This cover closes the gear side of a micro servo, steadies its output and bolts it to a panel with a 23.2 × 12.6 mm cut-out and holes 28.4 mm apart for 1.7 mm screws. Heights are from the servo's base and x from the output axis, with the cut-out's middle at x −5.4: the panel face and the case below meet it at 15.5, and the case's two end pads (x below −11.6 and above 1.4, 20.65 × 10.35 mm over both, cut away round the screw posts) rise to 16.1 inside its skirt to centre it; the output gear (tip radius 4.87, teeth up to 23.85, over another of 4.95) has a 4.9 mm neck, a horn turning above 27.0, and a 36° lug (toward +x at mid travel) between radii 3.5 and 4.8, up to 24.85, which must be halted at ±95° against 0.17 N·m; a 1.2 mm pin at x −6 ends at 25.25 and carries a gear of tip radius 5.01 between 17.95 and 19.9, with a pinion up to 23.85. Four 1.0 mm screws from below at y ±4.9 end at 18.2 (x −15.6) and 20.8 (x 4.65). Indoor use, 500,000 a year.

Output and pin must keep their 6 mm distance, so their bore and socket are formed by one core. That makes the cover an ABS moulding drawn along the output axis.

The output gear nearly fills the room between the side walls. A round tower 11.8 mm across goes over it, with walls of about 0.9 mm. Its roof thickens into a boss that gives the neck 1.7 mm of bearing, with 0.06 mm of play. A second boss takes the last millimetre of the pin, which would otherwise bend as a cantilever.

Two shoulders hang from the roof, with their near faces at 113°. Less half the lug's 36°, that stops the output at 95°. The contact is 1.3 × 0.85 mm, so 41 N at stall gives 37 MPa.

The tabs are 1.5 mm thick with 2.2 mm holes. Corner posts have 0.8 mm pilot holes for the last 2.5 mm of each screw, and clearance below, so the screws pull the case together. The deck curves down at the motor end and has a shallow panel and a dimple.

The model, in build123d:

```python
"""Top cover."""

from math import cos, radians, sin
from build123d import *

LEAD_END, MOTOR_END, WIDTH = 6.0, -16.8, 12.5
LENGTH, CASE_MID = LEAD_END - MOTOR_END, (LEAD_END + MOTOR_END) / 2
WALL = 1.0
DRAFT = 0.5
CORNER_R = 0.3
UPPER_SEAM = 15.5
MOTOR_RECESS_Z = 1.2
DECK_Z, DECK_END_Z, DECK_CURVE_X, DECK_SAG, ROOF_T = 21.8, 21.0, -8.6, 0.27, 1.2
TAB_SPAN, TAB_T, TAB_PITCH, TAB_HOLE = 32.2, 1.5, 28.4, 2.2  # fits the 23.2 x 12.6 panel cut-out of the 9 g class
TAB_W, TAB_EDGE_R = 12.2, 0.2
TOWER_R, TOWER_TOP = 5.9, 26.0
BOSS_X, BOSS_W, BOSS_TOP, PIP_R = -8.7, 5.4, 25.1, 1.5
PANEL_X, PANEL_L, PANEL_W, PANEL_DEPTH = -12.9, 5.1, 9.8, 0.15
DIMPLE_X, DIMPLE_D, DIMPLE_Z = -12.4, 1.7, 21.0
COVER_WALL, SKIRT_WALL, TOWER_ROOM_R, WHEEL_ROOM_R, PINION_ROOM_R = 1.1, 1.05, 5.05, 5.15, 2.0
TOWER_ROOF, BEARING_R, THRUST_Z, SOCKET_TOP = 1.0, 3.4, 24.0, 25.4  # the output's bearing and the pin's socket both begin at THRUST_Z
MOTOR_END_INSET, SCREW_INSET = 1.2, 1.35
CASE_SCREW_L = 17
LEAD_SEAT_Z = 3.8
CLEAR_D, PILOT_D, THREAD_GRIP, POST_R = 1.1, 0.8, 2.5, 1.4
SCREW_ENDS = [(MOTOR_END + MOTOR_END_INSET, MOTOR_RECESS_Z), (LEAD_END - SCREW_INSET, LEAD_SEAT_Z)]
SCREWS = [(x, side * (WIDTH / 2 - SCREW_INSET), seat) for x, seat in SCREW_ENDS for side in (1, -1)]
STAGES = [(0.2, 9, 47), (0.25, 10, 38), (0.3, 8, 32), (0.4, 7, 23)]
CENTRES = [m * (small + large) / 2 for m, small, large in STAGES]
PIN_X = -CENTRES[3]
GEAR_Z = [15.8, 16.8, 17.95, 20.1]  # undersides of the three compound gears and the output gear
SHAFT_D = 1.2
NECK_PLAY = 0.06
INSIDE_R = 0.3
SPLINE_TIP = 29.5
NECK_D = 4.9
LUG_ANGLE = 36
SHOULDER_ANGLE = 15
END_ROOM = 0.2
STOP_ANGLE = 95
UP = (Align.CENTER, Align.CENTER, Align.MIN)


def level(z):
    return Plane.XY.offset(z)


def polar(r, angle):
    return (r * cos(radians(angle)), r * sin(radians(angle)))


def case_outline(z, inset=0.0):
    with BuildSketch(level(z)) as outline:
        with Locations((CASE_MID, 0)):
            RectangleRounded(LENGTH - 2 * inset, WIDTH - 2 * inset, CORNER_R)
    return outline.sketch


def corner_pad(z, x, y, radius):
    """A square with rounded corners that reaches from (x, y) out past the nearest corner of the case."""
    size = 6
    with BuildSketch(level(z)) as pad:
        with Locations((x + size / 2 * (1 if x > CASE_MID else -1), y + size / 2 * (1 if y > 0 else -1))):
            RectangleRounded(size, size, radius)
    return pad.sketch


def screw_post(z, x, y, grow=0.0):
    r = POST_R + grow
    return corner_pad(z, x - r * (1 if x > CASE_MID else -1), y - r * (1 if y > 0 else -1), r)


def sector(z, inner, outer, start, end):
    with BuildSketch(level(z)) as shape:
        with BuildLine():
            CenterArc((0, 0), outer, start, end - start)
            CenterArc((0, 0), inner, start, end - start)
            for angle in (start, end):
                Line(polar(inner, angle), polar(outer, angle))
        make_face()
    return shape.sketch


def above_deck(drop=0.0):
    """The side outline of all that lies over the deck, which curves down toward the motor end."""
    with BuildSketch(Plane.XZ) as outline:
        with BuildLine():
            curve = ThreePointArc((MOTOR_END, DECK_END_Z - drop), ((MOTOR_END + DECK_CURVE_X) / 2, DECK_Z - DECK_SAG - drop), (DECK_CURVE_X, DECK_Z - drop))
            Polyline(curve @ 1, (LEAD_END, DECK_Z - drop), (LEAD_END, SPLINE_TIP), (MOTOR_END, SPLINE_TIP), curve @ 0)
        make_face()
    return outline.sketch


roof_z, tower_ceiling = DECK_Z - ROOF_T, TOWER_TOP - TOWER_ROOF
with BuildPart() as room:
    extrude(case_outline(UPPER_SEAM, SKIRT_WALL), amount=DECK_Z - UPPER_SEAM, taper=DRAFT)
    extrude(above_deck(ROOF_T), amount=WIDTH, both=True, mode=Mode.SUBTRACT)
    for x, y, _ in SCREWS:
        extrude(screw_post(UPPER_SEAM, x, y), amount=DECK_Z - UPPER_SEAM, taper=-DRAFT, mode=Mode.SUBTRACT)
    with BuildSketch(level(UPPER_SEAM)):
        Circle(TOWER_ROOM_R)
    extrude(amount=tower_ceiling - UPPER_SEAM, taper=DRAFT)
    fillet(room.faces().sort_by(Axis.Z)[-1].edges(), 0.7 * INSIDE_R)
    with BuildSketch(level(UPPER_SEAM)):  # room for the second gear's wheel
        Circle(WHEEL_ROOM_R)
    extrude(amount=GEAR_Z[2] + END_ROOM - UPPER_SEAM, taper=DRAFT)
    with BuildSketch(level(roof_z)):
        SlotCenterPoint((PIN_X / 2, 0), (PIN_X, 0), 2 * PINION_ROOM_R)
    extrude(amount=THRUST_Z - roof_z, taper=DRAFT)
    for side in (1, -1):  # the shoulders that stop the output's lug
        start, end = sorted(side * (STOP_ANGLE + LUG_ANGLE / 2 + a) for a in (0, SHOULDER_ANGLE))
        extrude(sector(THRUST_Z, NECK_D / 2, TOWER_R, start, end), amount=TOWER_TOP - THRUST_Z, mode=Mode.SUBTRACT)
    for x, r in ((0, BEARING_R), (PIN_X, PIP_R)):  # bosses of the output's bearing and of the pin's socket
        with Locations((x, 0, THRUST_Z)):
            Cylinder(r, TOWER_TOP - THRUST_Z, align=UP, mode=Mode.SUBTRACT)
    with Locations((DIMPLE_X, 0, DIMPLE_Z - COVER_WALL)):
        Cone(DIMPLE_D / 2 + 0.2, DIMPLE_D / 2 + 0.7, COVER_WALL, align=UP, mode=Mode.SUBTRACT)
with BuildPart() as panel:
    with BuildSketch(level(DECK_Z)):
        with Locations((PANEL_X, 0)):
            RectangleRounded(PANEL_L, PANEL_W, CORNER_R)
    extrude(amount=-COVER_WALL)
    extrude(above_deck(PANEL_DEPTH), amount=WIDTH, both=True, mode=Mode.INTERSECT)
with BuildPart() as tabs:
    with BuildSketch(level(UPPER_SEAM)):
        with Locations((CASE_MID, 0)):
            RectangleRounded(TAB_SPAN, TAB_W, CORNER_R)
    extrude(amount=TAB_T, taper=DRAFT)
    fillet(tabs.faces().sort_by(Axis.Z)[-1].edges(), TAB_EDGE_R)
with BuildPart() as cover:
    extrude(case_outline(UPPER_SEAM), amount=SPLINE_TIP - UPPER_SEAM, taper=DRAFT)
    extrude(above_deck(), amount=WIDTH, both=True, mode=Mode.SUBTRACT)
    add(tabs.part)
    with BuildSketch(level(DECK_Z)):
        Circle(TOWER_R)
    extrude(amount=TOWER_TOP - DECK_Z, taper=DRAFT)
    with BuildSketch(level(DECK_Z)):
        with Locations((BOSS_X / 2, 0)):
            RectangleRounded(-BOSS_X, BOSS_W, CORNER_R)
    extrude(amount=BOSS_TOP - DECK_Z, taper=DRAFT)
    with BuildSketch(level(BOSS_TOP)):
        SlotCenterPoint((PIN_X / 2, 0), (PIN_X, 0), 2 * PIP_R)
    extrude(amount=TOWER_TOP - BOSS_TOP, taper=2)
    add(panel.part, mode=Mode.SUBTRACT)
    add(room.part, mode=Mode.SUBTRACT)
    with Locations((DIMPLE_X, 0, DIMPLE_Z)):
        Cylinder(DIMPLE_D / 2, COVER_WALL, align=UP, mode=Mode.SUBTRACT)
    with Locations([(CASE_MID + side * TAB_PITCH / 2, 0, UPPER_SEAM) for side in (1, -1)]):
        Cylinder(TAB_HOLE / 2, TAB_T, align=UP, mode=Mode.SUBTRACT)
    with Locations(Plane(origin=(0, 0, THRUST_Z), z_dir=(0, 0, -1))):  # the output's bearing
        CounterSinkHole((NECK_D + NECK_PLAY) / 2, NECK_D / 2 + 0.25, TOWER_TOP - THRUST_Z, 70)
    with Locations(Plane(origin=(PIN_X, 0, THRUST_Z), z_dir=(0, 0, -1))):  # socket of the gear pin
        CounterSinkHole(SHAFT_D / 2 + 0.01, SHAFT_D / 2 + 0.16, SOCKET_TOP - THRUST_Z, 90)
    for x, y, seat in SCREWS:  # pilot holes
        tip = seat + CASE_SCREW_L
        with Locations((x, y, UPPER_SEAM)):
            Cylinder(PILOT_D / 2, max(tip + 0.5, DECK_END_Z - WALL) - UPPER_SEAM, align=UP, mode=Mode.SUBTRACT)
            Cylinder(CLEAR_D / 2, tip - THREAD_GRIP - UPPER_SEAM, align=UP, mode=Mode.SUBTRACT)

result = cover.part
```
